The turret turns on a welding robot's base and carries its shoulder; 1,500 a year, amid spatter, crane-lifted. From the vertical axis and the base's foot (x forward, y left, z up, mm), it takes a gear unit from below at z 132 (body 199, 14 M10 on 226), a 60x80x8 seal at z 178, and a motor 96 off the axis, 75° left of forward, at z 200 (pilot 110, four M8 on 145); the level shoulder axis at x 170, z 450 has a gear unit from the right at y -36 (body 160, 16 M8 on 175) and the same motor from the left at y 15. Stop pins, 22 thick, stand down from (140, 0, 150) and right from (64, -48, 341) and (118, -48, 307); brackets take four M8, 94x52, round (-28, 193, 226) and two at (-70, ±56, 192), and peak torques are 2,000 and 1,900 N m about the vertical and shoulder axes.

Two gear seats at right angles, with high peak torques on both, call for a stiff piece whose weight no shoulder motor has to lift. Ductile iron gives that, and sand casting with cores makes the hollow shape at this volume.

The shoulder stands on a closed box about 52 mm deep with 10 mm side walls, because a closed section resists twist far better than an open rib when the base axis accelerates. Behind it the casting is an open tray, about 8 mm thick at its foot and thicker toward the rim, where motor and cables stay within reach.

The drive's peak torque presses the vertical stop pin with 2,000 / 0.14 = 14.3 kN. A crash at full speed presses harder: the pin meets the base's lug 38 mm below the tray and bends at about 1,300 N m, so it takes 1,300 / 0.038 = 34 kN, and is then renewed. At the socket's mouth that is about 270 N/mm², near the yield point of ductile iron, so a 50 mm boss closes all round the pin, 14 mm thick, with a socket 50 mm deep. The seats for gear units, motors and seal, the pads and the holes are machined; the rest stays as cast under paint. Three M12 threads, one on the shoulder and two in the tray, take eyebolts for the crane.

The model, in CadQuery:

```python
"""Turret."""

import cadquery as cq
import math

SHOULDER_OUT, SHOULDER_UP = 170, 450
STOCK = 3  # left on cast faces for machining
LEAD_IN = 0.6
ZERO_PIN = 6  # a pin or key of this size passes from link to link when an axis stands at zero
STOP_D = 22
STOP_SOCKET = {"J1": 50, "J2": 30}  # the pins' depth in the castings
EYE_D, EYE_SEAT, EYE_THREAD = 12, 32, 22  # for eyebolts M12 to DIN 580, 340 kg each, which are screwed in for the crane only
DRILL_POINT = 140
PITCH = {5: 0.8, 8: 1.25, 10: 1.5, 12: 1.75}
WAYS = {"+X": (1, 0, 0), "-X": (-1, 0, 0), "+Y": (0, 1, 0), "-Y": (0, -1, 0), "+Z": (0, 0, 1), "-Z": (0, 0, -1)}
FLIP = cq.Location((0, 0, 0), (1, 0, 0), 180)


def pos(x, y, z=0):
    return cq.Location((x, y, z))


def about_z(angle):
    return cq.Location((0, 0, 0), (0, 0, 1), angle)


def on(way, x=0, y=0, z=0, turn=0):
    """A frame on a face that looks that way; its z points out of the metal."""
    return cq.Location(cq.Plane((x, y, z), WAYS["+Y" if way[1] == "X" else "+X"], WAYS[way])) * about_z(turn)


def polar(r, angle, x=0, y=0):
    return x + r * math.cos(math.radians(angle)), y + r * math.sin(math.radians(angle))


def ring(at, circle, count, start=0, skip=()):
    return [at * pos(*polar(circle / 2, start + 360 * k / count)) for k in range(count) if k not in skip]


def spots(at, points):
    return [at * pos(x, y) for x, y in points]


def grid(at, w, h):
    return spots(at, sorted({(i * w / 2, j * h / 2) for i in (-1, 1) for j in (-1, 1)}))


def lift(places, height):
    return [at * pos(0, 0, height) for at in places] if isinstance(places, list) else places * pos(0, 0, height)


def arcs_of(circles):
    """Each circle with the angle at which the band meets it and the angle through which it lies on it."""
    normals = [math.degrees(math.atan2(b[1] - a[1], b[0] - a[0]) - math.acos((a[2] - b[2]) / math.dist(a[:2], b[:2])))
               for a, b in zip(circles, circles[1:] + circles[:1])]
    return [(x, y, r, normals[k - 1], (normals[k] - normals[k - 1]) % (360 if r >= 0 else -360)) for k, (x, y, r) in enumerate(circles)]


def outline(circles, plane="XY", z=0):
    arcs = [[polar(r, start + sweep * t, x, y) for t in (0, 0.5, 1)] for x, y, r, start, sweep in arcs_of(circles)]
    path = cq.Workplane(plane, origin=(0, 0, z)).moveTo(*arcs[0][0])
    for k, (start, middle, end) in enumerate(arcs):
        if k:
            path = path.lineTo(*start)
        if start != end:
            path = path.threePointArc(middle, end)
    return path.close()


def corners(*points):
    """The circles of a polygon with rounded corners (x, y, radius)."""
    if sum(a[0] * b[1] - a[1] * b[0] for a, b in zip(points, points[1:] + points[:1])) < 0:
        points = points[::-1]
    circles = []
    for before, (x, y, *r), after in zip(points[-1:] + points[:-1], points, points[1:] + points[:1]):
        here = cq.Vector(x, y)
        a, b = (here - cq.Vector(*before[:2])).normalized(), (cq.Vector(*after[:2]) - here).normalized()
        radius = math.copysign(r[0], a.cross(b).z) if r else 0
        reach = radius / (1 + a.dot(b))
        circles.append((x + (-a.y - b.y) * reach, y + (a.x + b.x) * reach, radius))
    return circles


def oblong(x0, x1, y0, y1, r=0):
    return [(x0 + r, y0 + r, r), (x1 - r, y0 + r, r), (x1 - r, y1 - r, r), (x0 + r, y1 - r, r)]


def centred(w, h, r=0, x=0, y=0):
    return oblong(x - w / 2, x + w / 2, y - h / 2, y + h / 2, r)


def octagon(size, cut, r=0):
    a, b = size / 2, size / 2 - cut
    return corners((a, -b, r), (a, b, r), (b, a, r), (-b, a, r), (-a, b, r), (-a, -b, r), (-b, -a, r), (b, -a, r))


def inset(circles, by):
    return [(x, y, r - by) for x, y, r in circles]


def flipped(circles):
    """The same outline, seen from its other side."""
    return [(x, -y, r) for x, y, r in circles[::-1]]


def slab(circles, z0, z1, draft=0, top=0, bottom=0):
    """An outline extruded from z0 to z1, with draft and with edge radii at its top and bottom."""
    if draft:
        upper = inset(circles, (z1 - z0) * math.tan(math.radians(draft)))
        body = cq.Workplane(obj=cq.Solid.makeLoft([outline(circles, z=z0).val(), outline(upper, z=z1).val()], True))
    else:
        body = outline(circles, z=z0).extrude(z1 - z0)
    if top:
        body = body.faces(">Z").edges().fillet(top)
    if bottom:
        body = body.faces("<Z").edges().fillet(bottom)
    return body.val()


def turned(*profile):
    """A half section (radius, z, corner radius) revolved about z."""
    return outline(corners(*profile), "XZ").revolve(360, (0, 0, 0), (0, 1, 0)).val()


def rod(d, z0, z1):
    return turned((0, z0), (d / 2, z0), (d / 2, z1), (0, z1))


def boss(d, z0, z1, draft=3):
    """A cast boss, d across at its top."""
    return turned((0, z0), (d / 2 + abs(z1 - z0) * math.tan(math.radians(draft)), z0), (d / 2, z1), (0, z1))


def drill_tip(d):
    return d / 2 / math.tan(math.radians(DRILL_POINT / 2))


def tools(places, *side):
    """A turned cutter at each of the places, which lie at the mouths."""
    cutter = turned(*side, (0, 0.5))
    return cq.Compound.makeCompound([cutter.moved(at) for at in places])


def facing(at, w, h, stock=STOCK):
    """at: the middle of the finished face"""
    return slab(centred(w, h), 0, stock + 1).moved(at)


def pocket(at, circles, depth):
    return slab(circles, -depth, 0.5).moved(at)


def bored(places, d, depth, fit=False):
    """A flat-bottomed bore; a fit has a lead-in."""
    r = d / 2
    mouth = [(r, -LEAD_IN), (r + LEAD_IN + 0.5, 0.5)] if fit else [(r, 0.5)]
    return tools(places, (0, -depth), (r, -depth), *mouth)


def lead_in(places, d):
    """At the mouth of a seat that is reamed, or finished from its far side."""
    r = d / 2
    return tools(places, (0, -LEAD_IN - 1), (r - 1, -LEAD_IN - 1), (r + LEAD_IN + 0.5, 0.5))


def drilled(places, d, depth, ream=False):
    core, deep = d - ream * (0.25 if d > 13 else 0.2), depth + ream
    step = [(core / 2, -depth), (d / 2, -depth)] if ream else []
    return tools(places, (0, -deep - drill_tip(core)), (core / 2, -deep), *step, (d / 2, 0.5))


def tapped(places, d, depth, pitch=None):
    pitch = pitch or PITCH[d]
    core, deep = round(d - pitch + 0.01, 1), depth + 2.5 * pitch
    return tools(places, (0, -deep - drill_tip(core)), (core / 2, -deep), (core / 2, -depth), (d / 2, -depth), (d / 2, 0.5))


def grease_port(places, wall):
    """M10 x 1 port for a DIN 908 plug, on a spot face"""
    return [bored(lift(places, 4), 17, 4), tapped(places, 10, 10, 1), drilled(places, 9, wall)]


def zero_hole(at, depth):
    return drilled([at], ZERO_PIN, depth, True)


def stop_sockets(axis, places):
    return [drilled(places, STOP_D, STOP_SOCKET[axis], True), lead_in(places, STOP_D)]


def eye_threads(places):
    return [bored(lift(places, STOCK), EYE_SEAT + 4, STOCK), tapped(places, EYE_D, EYE_THREAD)]


# AC servo motor 130 frame, 200 V 1.3 kW, 8.3 N m at 1500 rpm, 21 peak, to 3500 rpm
SERVO_PILOT, SERVO_CIRCLE = 110, 145
# hollow cycloidal reducer 100C, 36.75 to 1, 980 N m
J1_BODY, J1_FLANGE_Z, J1_CASE_BOLTS = 199, 52, (226, 16, 11.25, (0, 15))
# cycloidal reducer size 80, 121 to 1, 784 N m
J2_BODY, J2_FLANGE_D, J2_FLANGE_Z, J2_CASE_BOLTS = 160, 190, 48, (175, 16, 11.25)


def motor_bolts(at):
    return ring(at, SERVO_CIRCLE, 4, 45)


DRUM_H = 148
DECK_SEAT = 80
J1_SEAT = pos(0, 0, DECK_SEAT)
TUBE_D = 60
J1_ZERO_R = 186
TRAY_UNDER, TRAY_WALL, DECK_TOP = DRUM_H + 2, 8, 190
TRAY_ROWS = [(TRAY_UNDER - STOCK, (6, 164), (2, 6, 164), (-5, 4, 164)), (220, (52, 140), (8, 9, 174), (-50, 50, 130)),
             (295, (96, 125), (15, 11, 175), (-80, 80, 104)), (380, (156, 108), (35, 11, 175), (-88, 88, 97)),
             (465, (204, 86), (50, 11, 175), (-90, 90, 95))]
TRAY_RIM = corners((-260, 281), (100, 286, 330), (246, 378, 160), (268, 428, 8), (320, 428), (320, 480), (-260, 480))  # what lies above the rim, from the side
TRAY_DIP = corners((-260, 186), (20, 186, 80), (150, 300), (-260, 330))  # and from behind: the wall is low on the right
ARM_SWEEP = corners((20, 600), (20, 186), (200, 186), (230, 145), (400, 145), (400, 600))  # room for the lower arm
SHOULDER_R, SHOULDER_FACE, J2_MOTOR_Y, CARRIER_Y = 112, -48, 15, -84
GEAR_MODULE, J1_TEETH = 1.5, (30, 98)
J1_MOTOR_ANGLE, J1_MOTOR_Z = 75, 200
J1_CASE = J1_SEAT * about_z(J1_MOTOR_ANGLE)
J1_MOTOR = about_z(J1_MOTOR_ANGLE) * pos(GEAR_MODULE * sum(J1_TEETH) / 2, 0, J1_MOTOR_Z)
SKIRT_Z, GEAR_ROOM_Z = DECK_SEAT + J1_FLANGE_Z, 178
J2_LINE = on("+Y", SHOULDER_OUT, 0, SHOULDER_UP)
J2_OUTPUT = lift(J2_LINE, CARRIER_Y)
J2_MOTOR = on("+Y", SHOULDER_OUT, J2_MOTOR_Y, SHOULDER_UP, turn=180)
J2_MOUTH = on("-Y", SHOULDER_OUT, SHOULDER_FACE, SHOULDER_UP)
J2_SEAT = lift(J2_OUTPUT, J2_FLANGE_Z) * FLIP
J1_STOP, J1_STOP_BOSS = on("-Z", 140, 0, TRAY_UNDER), (50, 64)  # the boss closes all round the pin: diameter, height
J2_STOP_POINTS = [(64, 341), (118, 307)]
J2_STOPS = spots(on("-Y", y=SHOULDER_FACE), J2_STOP_POINTS)
J1_ZERO = on("-Z", -J1_ZERO_R, 0, TRAY_UNDER + 1)
J2_ZERO_R, J2_ZERO_ANGLE = 124, 103
UPRIGHT, UPRIGHT_LEFT, UPRIGHT_WALL = corners((52, 155), (270, 155), (270, 400), (170, 450), (62, 440), (52, 340, 60)), 5, 10  # a closed box under the shoulder
UPRIGHT_CORE_HOLE = on("-Y", 120, 0, 236)
J2_STOP_PAD = [(x, z, 22) for x, z in [*J2_STOP_POINTS, (130, 380)]]
SPOOL_PAD = on("+Y", -28, 193, 226)
SPOOL_PAD_SCREWS = grid(SPOOL_PAD, 94, 52)
BRIDGE_X = -92
BRIDGE_FOOT = DECK_TOP + 2
BRIDGE_SCREWS = grid(pos(BRIDGE_X + 22, 0, BRIDGE_FOOT), 0, 112)
J1_PLUG = pos(0, -62, DECK_TOP - 1)
J2_PLUG = pos(SHOULDER_OUT + 32, -8, SHOULDER_UP + SHOULDER_R - 6)
SHOULDER_EYE, TRAY_EYES = pos(SHOULDER_OUT, -8, SHOULDER_UP + SHOULDER_R - 2), grid(pos(-126, 0, DECK_TOP), 0, 160)
TURRET_CUTS = [
    facing(on("-Z", z=SKIRT_Z), 260, 260),  # skirt
    bored([on("-Z", z=SKIRT_Z)], J1_BODY, 22, True),  # J1 case seat
    bored([on("-Z", z=SKIRT_Z + 22)], 156, GEAR_ROOM_Z - SKIRT_Z - 22),  # gear room
    bored([on("-Z", z=GEAR_ROOM_Z)], 80, 8, True),  # seal seat
    bored([on("-Z", z=GEAR_ROOM_Z + 8)], TUBE_D + 3, 9),  # tube passage
    tapped([at * FLIP for at in ring(lift(J1_CASE, J1_FLANGE_Z), *J1_CASE_BOLTS)], 10, 19),  # J1 case screws
    bored([lift(J1_STOP, 3)], STOP_D + 4, 3),  # J1 stop seat
    *stop_sockets("J1", [J1_STOP]),
    *stop_sockets("J2", J2_STOPS),
    *eye_threads(TRAY_EYES),
    *eye_threads([SHOULDER_EYE]),
    zero_hole(J1_ZERO, 15),
    pocket(lift(J1_MOTOR, STOCK), octagon(126, 26, 11), STOCK),  # J1 motor land
    bored([J1_MOTOR], SERVO_PILOT, 6, True),  # J1 motor pilot
    bored([lift(J1_MOTOR, -6)], 54, 42),  # pinion room
    bored(motor_bolts(lift(J1_MOTOR, STOCK)), 13, STOCK),  # J1 motor bosses
    pocket(pos(0, 0, BRIDGE_FOOT + STOCK), oblong(BRIDGE_X - 10, BRIDGE_X + 38, -82, 82, 11), STOCK),  # bracket pad
    tapped(BRIDGE_SCREWS, 8, 14),  # bracket screws
    *grease_port([J1_PLUG], 14),
    *grease_port([J2_PLUG], 54),
    facing(J2_MOUTH * pos(0, -26), 256, 288),  # shoulder face
    bored([J2_MOUTH], J2_FLANGE_D + 3, 12),  # J2 flange room
    bored([J2_SEAT], J2_BODY, 24, True),  # J2 case seat
    tapped(ring(J2_SEAT, *J2_CASE_BOLTS), 8, 17),  # J2 case screws
    zero_hole(J2_MOUTH * pos(*polar(J2_ZERO_R, J2_ZERO_ANGLE), -1), 21),
    pocket(lift(J2_MOTOR, 11), octagon(136, 12, 11), 11),  # J2 motor pad
    bored([J2_LINE * FLIP], SERVO_PILOT, J2_MOTOR_Y + 1, True),  # J2 motor pilot
    lead_in([J2_MOTOR], SERVO_PILOT),  # J2 motor pilot
    tapped(motor_bolts(J1_MOTOR), 8, 15),  # J1 motor screws
    tapped(motor_bolts(J2_MOTOR), 8, 15),  # J2 motor screws
    tapped([pos(-65, 178, 284)], 5, 10),  # spare hole in the rim
    facing(SPOOL_PAD, 150, 110),  # spool pad
    tapped(SPOOL_PAD_SCREWS, 8, 13),  # spool bracket screws
]


def tray_body(wall=0):
    """A smooth body through the rows."""
    sections = []
    for z, nose, flank, rear in TRAY_ROWS:
        circles = inset([(nose[0], 0, nose[1]), flank, rear, *flipped([flank, rear])], wall * (0.25 + z / 210))  # thicker toward the rim
        sections.append(outline(circles, z=z).val())
    return cq.Solid.makeLoft(sections)


def below(z):
    return cq.Workplane("XY", origin=(0, 0, z)).rect(800, 800).extrude(-100)


def stop_boss():
    d, height = J1_STOP_BOSS
    return turned((0, -4), (d / 2 + 2, -4), (d / 2, -height, 8), (0, -height)).moved(J1_STOP)


def turret_skin():
    side, shoulder = on("-Y"), J2_LINE
    room = cq.Workplane(obj=tray_body(TRAY_WALL)).cut(below(TRAY_UNDER + 9))
    turret = (
        cq.Workplane(obj=tray_body())
        .cut(below(TRAY_UNDER))
        .cut(room)
        .cut(slab(TRAY_RIM, -250, 250).moved(side))
        .cut(slab(TRAY_DIP, -250, 40).moved(on("+X")))
        .cut(slab(ARM_SWEEP, -SHOULDER_FACE - 2, 250).moved(side))
    )

    # gear case, with a fillet all round where it meets the floor of the tray
    turret = (
        turret.union(turned((0, SKIRT_Z - STOCK), (125, SKIRT_Z - STOCK), (126, 164, 10), (102, DECK_TOP, 10), (0, DECK_TOP)))
        .edges("%CIRCLE")
        .filter(lambda e: min(abs(e.Center().z - z) for z in (TRAY_UNDER, TRAY_UNDER + 9)) < 0.1)
        .fillet(6)
    )

    upright = cq.Workplane(obj=slab(UPRIGHT, -UPRIGHT_LEFT, -SHOULDER_FACE - 1, bottom=8).moved(side)).union(stop_boss())
    for at in TRAY_EYES:
        upright = upright.union(slab([(x, 0, EYE_SEAT / 2) for x in (16, -50)], TRAY_UNDER + 4 - DECK_TOP, 2).moved(at))
    turret = turret.union(upright.intersect(cq.Workplane(obj=tray_body(TRAY_WALL / 2))))

    turret = (
        turret.union(slab(J2_STOP_PAD, 9, -SHOULDER_FACE + STOCK, bottom=5).moved(side))
        .union(turned((0, SHOULDER_FACE - STOCK), (SHOULDER_R + 1, SHOULDER_FACE - STOCK), (SHOULDER_R, 6, 10), (90, 12, 10), (0, 12)).moved(shoulder))
        .union(slab(octagon(156, 18, 18), 4, J2_MOTOR_Y + 10, draft=6, top=4).moved(shoulder))  # collar round the motor
        .union(boss(22, -8, 2).moved(J2_PLUG))
        .union(slab(centred(30, 24, 6, J2_ZERO_R - 6), -21, -1, bottom=3).moved(J2_MOUTH * about_z(J2_ZERO_ANGLE)))  # J2 zero lug
        .union(slab([(0, 0, 10), (22, 0, 16)], -14, 0, bottom=3).moved(J1_ZERO))
        .union(slab(octagon(128, 14, 12), -14, -1).moved(J1_MOTOR))
        .union(slab(octagon(124, 26, 11), -2, STOCK).moved(J1_MOTOR))
    )
    for at in motor_bolts(J1_MOTOR):
        turret = turret.union(rod(12, -2, STOCK).moved(at))
    spool_pad = cq.Workplane(obj=slab(centred(144, 104, 8), -50, STOCK).moved(SPOOL_PAD)).cut(tray_body(TRAY_WALL / 2))
    return (
        turret.union(slab(corners((0, -62, 8), (62, -62, 22), (62, 62, 22), (0, 62, 8)), -45, -10).moved(J1_MOTOR))
        .union(slab(oblong(BRIDGE_X - 2, BRIDGE_X + 35, -70, 70, 10), 165, BRIDGE_FOOT + STOCK))
        .union(spool_pad)
    )


def turret_rooms():
    side = on("-Y")
    upright = (
        cq.Workplane(obj=slab(corners((62, DECK_TOP + 1, 10), (166, DECK_TOP + 1, 10), (220, 336, 10), (62, 336, 10)), UPRIGHT_WALL - UPRIGHT_LEFT,
                              -SHOULDER_FACE - 1 - UPRIGHT_WALL, top=5, bottom=5).moved(side))
        .cut(slab(J2_STOP_PAD, 9, 60, bottom=5).moved(side))
        .cut(stop_boss())
        .union(rod(36, -30, 70).moved(UPRIGHT_CORE_HOLE))
    )
    gears = cq.Workplane(obj=turned((0, 105), (96.5, 105), (96.5, SKIRT_Z + 23), (75, SKIRT_Z + 23), (75, GEAR_ROOM_Z - STOCK),
                                    (27, GEAR_ROOM_Z - STOCK), (27, 210), (0, 210))).union(rod(48, -49, 10).moved(J1_MOTOR))
    shoulder = turned((0, -70), (77, -70), (77, -15), (70, -15), (70, -11), (60, 0), (52, 0), (52, 45), (0, 45)).moved(J2_LINE)
    return [gears, shoulder, upright]


casting = turret_skin()
for room in turret_rooms():
    casting = casting.cut(room)
for tool in TURRET_CUTS:
    casting = casting.cut(tool, clean=False)

result = casting
```
